- Plain bearing between a belt tensioner's fixed steel pivot and its swinging aluminium arm. It should turn with the arm and keep it square within about 0.3°.
- Heights are from the base's flat seat round the pivot.
- Pivot: 24.00 mm diameter at height 0, narrowing by 0.6° a side.
- Arm: 27 mm bore from height 3.5 to 33. Below it, two ribs 3 mm thick stand 35° apart, from radius 17.4 to 22.
- A wave spring, 27.5 x 33 mm, needs 2 mm under the arm's bore and must not rub on the base.
- A thrust washer covers the front at height 33.
- Load: up to 2,900 N, always from one side, near mid-length. The arm rocks a few degrees and at most 40°.
- -30 to 110 °C, damp, greased once for life; 100,000 a year.

To hold the arm square, the bushing uses the whole hub: it is 32.5 mm long, 29 of them inside the bore. With 0.12 mm of play the tilt is 0.12 / 29, or 0.24°.

- Greased PA6 runs well on steel. The pressure is 2,900 / (24 × 29) = 4.2 MPa.
- It is injection moulded on a tapered core, so its bore follows the pivot's 0.6° taper. Slides form the outside, which stays straight for the hub.
- A 3 mm slit lets it close into the hub and swell when damp. Then only the wall's thickness sets the play. The slit is opposite the ear.
- The 1.5 mm flange carries the wave spring and rubs on the base in its place.
- An ear, 23° wide and out to radius 20.5, fits between the two ribs and turns the bushing with the arm.
- Six shallow grooves in the bore hold grease.

CAD program (CadQuery, mm):

```python
"""Bushing. Its flange rubs on the base and carries the wave spring; the ear, on x, keys it between two ribs of the arm. The grooves hold grease.
The slit, on the unloaded side, lets it lie close in the hub and swell, so that only its wall sets the play."""

import cadquery as cq
from math import cos, radians, sin, tan

DRAFT = 1.5
SOCKET_TOP = 10
RECESS_Z = 43
JOURNAL_D = 24
JOURNAL_TAPER = 0.6
BUSH_D, BUSH_PLAY, BUSH_FLANGE_T, BUSH_TOP, EAR_R = 27, 0.12, 1.5, RECESS_Z - 0.5, 20.5
WAVE_D = 33
EAR_ARC = 23


def polar(r, angle):
    return r * cos(radians(angle)), r * sin(radians(angle))


def lean(height, angle=DRAFT):
    return height * tan(radians(angle))


def journal_r(z):
    return JOURNAL_D / 2 - lean(z - SOCKET_TOP, JOURNAL_TAPER)


bore, length = journal_r(SOCKET_TOP) + BUSH_PLAY / 2, BUSH_TOP - SOCKET_TOP

body = cq.Workplane("XY").circle(BUSH_D / 2).extrude(length).faces(">Z").edges().chamfer(0.4)
flange = cq.Workplane("XY").circle(WAVE_D / 2).extrude(BUSH_FLANGE_T)
ear = (
    cq.Workplane("XY")
    .lineTo(*polar(EAR_R, -EAR_ARC / 2))
    .threePointArc(polar(EAR_R, 0), polar(EAR_R, EAR_ARC / 2))
    .close()
    .extrude(BUSH_FLANGE_T)
)

# bore, grease grooves and slit, run out past the top
plan = (
    cq.Sketch()
    .circle(bore)
    .parray(bore - 1.2, 30, 360, 6)
    .circle(1.5)
    .reset()
    .push([(-bore - 2, 0)])
    .rect(9, 3)
    .reset()
    .clean()
)
opening = cq.Workplane("XY").placeSketch(plan).extrude(length + 1, taper=JOURNAL_TAPER)

result = body.union(flange).union(ear).cut(opening)
```
